Design the cover that closes a coin cell into a 28 mm cap and carries the drive beneath it. Datum: centre of its upper face, z up, headings from the pull tape.

- The cell, 20 mm across, lies 0.2 above. The table is at z = -7.2.
- It enters through a 27.0 mm opening.
- Two 3.5 mm bosses at radius 11.7, headings 90 and 262, end at z = -1. They take 1.7 mm screws.
- Contact roots, 3.6 x 2.2 x 0.15, stand upright at radius 10.2: heading 229 from z = -2.5 down, entered from below; heading 121 from z = -1.4 down, entered from above. Their 2.6 mm leaves rise to the cell; the one at 121 is bent square and runs inward under it, to radius 4.0. A solder tag 1.6 wide points down from each root.
- Slide switch 8.5 x 3.7 x 3.5 at radius 9.1, heading 175.
- Motor on a 13 mm adhesive dot at (4.8, -1.5). Its weight, 4 mm across, spins at x = 4.8 from y = 5.9 to 11, with its top at z = -1.7.
- Tape 7 wide, stuck on at radius 12.6.

Moulds open straight. 20,000 a year.

One ABS moulding does it: a disc 26.6 mm across and 1 mm thick, which passes the opening with 0.2 mm a side.

The bosses end level with the disc's underside, so the disc is notched round them. Ears 1 mm thick below it lie on their ends and take the screws. The screws are 172 degrees apart, so the cover fits one way only.

Each contact root has a post with a groove 3.7 mm wide, into which its barbs bite. Windows above let the leaves through to the cell. They also let the mould's steel reach the sockets, so no sliding core is needed.

A drop of adhesive holds the switch. Walls 2.4 mm deep locate it on three sides with 0.1 mm of play, and a 1 mm kerb stands on the side where its pins leave. A lug 7 mm wide and 3 deep gives the tape a face to stick to. The rest of the underside stays flat for the motor's dot.

CAD program (CadQuery, mm):

```python
"""Chassis. Covers the coin cell in the cap, and carries motor, switch, both contacts and all leads."""

import math

import cadquery as cq

GREEN_BORE = 28.4
CELL_D = 20
CELL_H = 3.2
STRIP_T = 0.15
LEAF_W, LEAF_L, LEAF_DIP = 2.6, 4.6, 0.7  # length and height of the crest; 4.3 N a mm
LIP_L = 1.3
ELBOW, ARM_L, ARM_DIP = 0.9, 5, 1.1  # the minus contact's leaf is bent square; 2.5 N a mm
ROOT_W = 3.6
ROOT_L = 2.2
WALL, DRAFT, LEAD_IN = 1, 0.6, 0.3  # of the small mouldings
GROOVE_W, WAY_W = ROOT_W + 0.1, LEAF_W + 0.3  # the barbs bite 0.1 a side; the leaf passes freely
SOCKET_W = GROOVE_W + 2 * WALL
SWITCH_L = 8.5
SWITCH_W = 3.7
CHASSIS_D, PLATE_T, CELL_GAP = 26.6, 1, 0.2  # passes the cap's thread
PLUS_HEADING, PLUS_PRELOAD, PLUS_BELOW = 229, 0.5, 1.3  # about 2 N on the can's side, this far under the ceiling
MINUS_HEADING, MINUS_AT, MINUS_PRELOAD = 121, 10.2, 0.5  # 1.2 N on the cell's lid
SWITCH_HEADING, SWITCH_AT = 175, 9.1
SEAT_H, SEAT_END, SEAT_KERB, SEAT_PLAY = 2.4, 2.6, (5, 1), 0.1  # walls round the switch; the kerb lies above its pins
LUG_AT, LUG_H = 12.6, 3  # takes the pull tape
SCREW_HEADINGS, SCREW_AT, SCREW_HOLE = (90, 262), 11.7, 1.9  # not quite opposite, so the chassis fits one way only
BOSS_D = 3.5
TAPE_W = 7
BAY_ROOT = GREEN_BORE / 2 + 0.1
PLUS_AT, PLUS_Z = CELL_D / 2 - PLUS_PRELOAD + LEAF_DIP, CELL_GAP + CELL_H - PLUS_BELOW - LEAF_L
MINUS_Z = CELL_GAP + MINUS_PRELOAD - ARM_DIP - STRIP_T / 2 - ELBOW


def turn(heading):
    return cq.Location((0, 0, 0), (0, 0, 1), heading)


def on(seat, x=0, z=0):
    """A workplane at a seat, or shifted from it along the seat's own axes."""
    return cq.Workplane(cq.Plane(seat * cq.Location((x, 0, z))))


PLUS_SEAT = turn(PLUS_HEADING) * cq.Location((PLUS_AT, 0, PLUS_Z))
MINUS_SEAT = turn(MINUS_HEADING) * cq.Location((MINUS_AT, 0, MINUS_Z)) * turn(180)
SWITCH_SEAT = turn(SWITCH_HEADING) * cq.Location((SWITCH_AT, 0, -PLATE_T))
SCREW_SEATS = [turn(heading) * cq.Location((SCREW_AT, 0, 0)) for heading in SCREW_HEADINGS]
WAY_L = STRIP_T + WALL + LEAD_IN


def boss_outline(plane, d):
    """Round about a screw, and straight from there out into the cap's skirt."""
    reach = BAY_ROOT - SCREW_AT
    return (
        plane.moveTo(reach, -d / 2)
        .lineTo(0, -d / 2)
        .threePointArc((-d / 2, 0), (0, d / 2))
        .lineTo(reach, d / 2)
        .close()
    )


def socket(seat):
    """The way of a contact through its post on the chassis, and the groove for its root."""
    way = on(seat, STRIP_T - WAY_L / 2).rect(WAY_L, WAY_W).extrude(-ROOT_L)
    groove = on(seat, STRIP_T / 2).rect(STRIP_T, GROOVE_W).extrude(-ROOT_L)
    return way.union(groove)


def chassis_windows():
    """What is open toward the cell: a window for each leaf, and the minus contact's socket, which that contact enters from there."""
    windows = socket(MINUS_SEAT)
    for seat, z, length in ((PLUS_SEAT, PLUS_Z, STRIP_T + WALL), (MINUS_SEAT, MINUS_Z, ARM_L + LIP_L)):
        size = length + WALL + 2 * LEAD_IN
        windows = windows.union(
            on(seat, size / 2 - WALL - LEAD_IN).rect(size, GROOVE_W + 0.1).extrude(-z)
        )
    return windows


under = cq.Workplane("XY", origin=(0, 0, -PLATE_T))
chassis = (
    cq.Workplane("XY")
    .circle(CHASSIS_D / 2)
    .extrude(-PLATE_T)
    .faces(">Z")
    .edges()
    .chamfer(LEAD_IN)
)
for seat in SCREW_SEATS:  # notches, which the cap's bosses enter
    chassis = chassis.cut(boss_outline(on(seat), BOSS_D + 0.1).extrude(-PLATE_T))
for seat in SCREW_SEATS:  # ears, which lie on the cap's bosses
    ear = (
        boss_outline(on(seat, z=-PLATE_T), BOSS_D + 2 * WALL - 0.2)
        .moveTo(0, 0)
        .circle(SCREW_HOLE / 2)
        .extrude(-PLATE_T)
    )
    chassis = chassis.union(ear.intersect(under.circle(CHASSIS_D / 2).extrude(-PLATE_T)))

for seat, z, length in ((PLUS_SEAT, PLUS_Z, ROOT_L), (MINUS_SEAT, MINUS_Z, ROOT_L + WALL)):  # posts for the contacts
    depth = -PLATE_T - z + length
    spread = 2 * depth * math.tan(math.radians(DRAFT))
    post = (
        on(seat, STRIP_T / 2, -length)
        .rect(STRIP_T + 2 * WALL, SOCKET_W)
        .workplane(offset=depth)
        .rect(STRIP_T + 2 * WALL + spread, SOCKET_W + spread)
        .loft()
    )
    chassis = chassis.union(post)
chassis = chassis.cut(chassis_windows()).cut(socket(PLUS_SEAT))
chassis = chassis.cut(  # the minus contact's tag comes through
    on(MINUS_SEAT, STRIP_T - WAY_L / 2, -ROOT_L).rect(WAY_L, WAY_W).extrude(-WALL)
)

wide, long = SWITCH_W + SEAT_PLAY, SWITCH_L + SEAT_PLAY
switch_seat = (  # seat for the switch
    on(SWITCH_SEAT, wide / 2 + WALL - (SEAT_END + WALL) / 2)
    .rect(SEAT_END + WALL, long + 2 * WALL)
    .extrude(-SEAT_H)
    .cut(on(SWITCH_SEAT).rect(wide, long).extrude(-SEAT_H))
)
kerb = on(SWITCH_SEAT, -wide / 2 - WALL / 2).rect(WALL, SEAT_KERB[0]).extrude(-SEAT_KERB[1])
lug = under.center(LUG_AT - WALL / 2, 0).rect(WALL, TAPE_W).extrude(-LUG_H)  # lug for the pull tape

result = chassis.union(switch_seat).union(kerb).union(lug)
```
